This shaft takes the torque out of a worm gearbox and drives the screw of a powered vise.

Datum: the driven wheel's face that lies away from the gearbox, distances toward the gearbox.
- **Wheel:** module 2.5, 20 degrees, 45 teeth, from 0 to 26, on a parallel axis 73.75 away.
- **Support:** a needle bearing for a 28 mm shaft, without an inner ring, from 27.5 to 43.5.
- **Gearbox:** a hollow shaft from 44 to 136, bore 25, with a keyway for an 8 x 7 key.

The torque is 76 N m, limited by the servo drive, in both directions at up to 60 rpm. It peaks each time a bar is gripped, every minute or so. Nothing else holds the part endwise. It works below a deck with weekly grease and some coolant splash.

Plan for 400 a year.

The centre distance gives the teeth: 2 x 73.75 / 2.5 - 45 = 14. The tooth force is 76 N m / 17.5 mm = 4.3 kN. On a 26 mm face, with a form factor of about 0.28, the roots see some 240 N/mm² at every grip. The needles also run directly on the shaft. Both call for a hard skin, so it is 16MnCr5, turned in one piece with the pinion, hobbed, case-hardened and ground.

The needle race is 28 mm and sits right beside the teeth, so the gearbox's shaft sees only about 0.4 of the tooth load (22.5 / 54.5). The race is thinner than the tooth root of 28.75, which lets the hob run out over it.

At 44 the shaft steps down to 25. The gearbox's hollow shaft is held between that shoulder and a circlip just past 136. The keyway is 70 long. The key's flanks carry 6.1 kN at about 33 N/mm². Run-out grooves at both shoulders free the grinding wheel.

The model, in CadQuery:

```python
"""Clamp pinion. The worm box's output shaft; a needle cup next to the teeth takes their load off the box."""

from math import acos, cos, degrees, pi, radians, sin, tan
import cadquery as cq

AXIS_Y = 50
VISE_L = 256
END_PLATE_T = 16
VISE_JOURNAL = 25
CLAMP_MODULE = 2.5
CLAMP_TEETH = (14, 45)
CLAMP_GEAR_W = 26
CLAMP_BACKLASH = 0.15
CLAMP_GAP = 1.5
WORM_FACE = 43.5
WORM_END = 46
WORM_MOUNT_T = 19
NEEDLE_CUP = (28, 35, 16)
CLAMP_GEAR_Y = AXIS_Y - VISE_L / 2 - END_PLATE_T - CLAMP_GAP
WORM_Y = CLAMP_GEAR_Y - CLAMP_GEAR_W - CLAMP_GAP - WORM_MOUNT_T - WORM_FACE
KEYS = {18: (6, 6, 3.5, 2.8), 19: (6, 6, 3.5, 2.8), 25: (8, 7, 4, 3.3), 28: (8, 7, 4, 3.3), 55: (16, 10, 6, 4.3)}  # DIN 6885: width, height, depth in shaft and hub
CLIPS, CLIP_T, CLIP_END = {18: (17, 2.4), 25: (23.9, 3)}, 1.2, 3.2  # DIN 471: diameter of the groove, greatest width of the ring
RELIEF_FLOOR = 1
QUENCH_R = 0.5


def polar(r, angle):
    return (r * cos(radians(angle)), r * sin(radians(angle)))


def turned(profile):
    """A closed profile of (r, z) revolved about z."""
    return profile.revolve(360, (0, 0, 0), (0, 1, 0))


def relief(r, shoulder, depth=QUENCH_R):
    """The grinding wheel's run-out beside a shoulder, rounded to its whole depth."""
    return turned(
        cq.Workplane("XZ")
        .moveTo(r + 1, shoulder)
        .lineTo(r, shoulder)
        .tangentArcPoint((-depth, depth))
        .line(0, RELIEF_FLOOR)
        .tangentArcPoint((depth, depth))
        .lineTo(r + 1, shoulder + RELIEF_FLOOR + 2 * depth)
        .close()
    )


def clip_groove(d, z):
    return cq.Workplane("XY", origin=(0, 0, z)).circle(d).circle(CLIPS[d][0] / 2).extrude(CLIP_T + 0.1)


def key_seat(d, zs):
    """A DIN 6885 keyway with round ends in a shaft along z."""
    width, height, depth, _ = KEYS[d]
    return (
        cq.Workplane("YZ", origin=(d / 2 - depth, 0, sum(zs) / 2))
        .slot2D(zs[1] - zs[0], width, 90)
        .extrude(height)
        .faces("<X")
        .edges()
        .fillet(QUENCH_R)
    )


def gear(module, teeth, thinner, tip=1.0, root=1.25):
    """A 20 degree involute outline with a tooth on +x, its flanks running straight in below the base circle."""
    pitch = module * teeth / 2
    base, top, floor = pitch * cos(radians(20)), pitch + tip * module, pitch - root * module

    def involute(r):
        return tan(acos(base / r)) - acos(base / r)

    def half(r):
        return degrees((pi * module / 2 - thinner) / (2 * pitch) + involute(pitch) - involute(r))

    middle = (base + top) / 2
    plan = cq.Workplane("XY").moveTo(*polar(floor, -half(base)))
    for k in range(teeth):
        mid = 360 * k / teeth
        if k:
            plan = plan.lineTo(*polar(floor, mid - half(base)))
        plan = (
            plan.lineTo(*polar(base, mid - half(base)))
            .threePointArc(polar(middle, mid - half(middle)), polar(top, mid - half(top)))
            .lineTo(*polar(top, mid + half(top)))
            .threePointArc(polar(middle, mid + half(middle)), polar(base, mid + half(base)))
            .lineTo(*polar(floor, mid + half(base)))
        )
    return plan.close()


WORM_MID = CLAMP_GEAR_Y - WORM_Y  # along the clamp pinion, from the face of its teeth
WORM_KEY, WORM_CLIP = (WORM_MID - 35, WORM_MID + 35), WORM_MID + WORM_END + 0.1

race, seat, shoulder, end = NEEDLE_CUP[0] / 2 - 0.01, VISE_JOURNAL / 2 - 0.015, WORM_MID - WORM_END, WORM_CLIP + CLIP_END

# keyed shaft 25
shaft = turned(
    cq.Workplane("XZ")
    .polyline([
        (0, CLAMP_GEAR_W),
        (race, CLAMP_GEAR_W),
        (race, shoulder - 0.3),
        (race - 0.3, shoulder),
        (seat, shoulder),
        (seat, end - 0.5),
        (seat - 0.5, end),
        (0, end),
    ])
    .close()
)

result = (
    gear(CLAMP_MODULE, CLAMP_TEETH[0], CLAMP_BACKLASH)
    .extrude(CLAMP_GEAR_W)
    .union(shaft)
    .cut(relief(race, CLAMP_GEAR_W))
    .cut(relief(seat, shoulder))
    .cut(clip_groove(VISE_JOURNAL, WORM_CLIP))
    .cut(key_seat(VISE_JOURNAL, WORM_KEY))
)
```
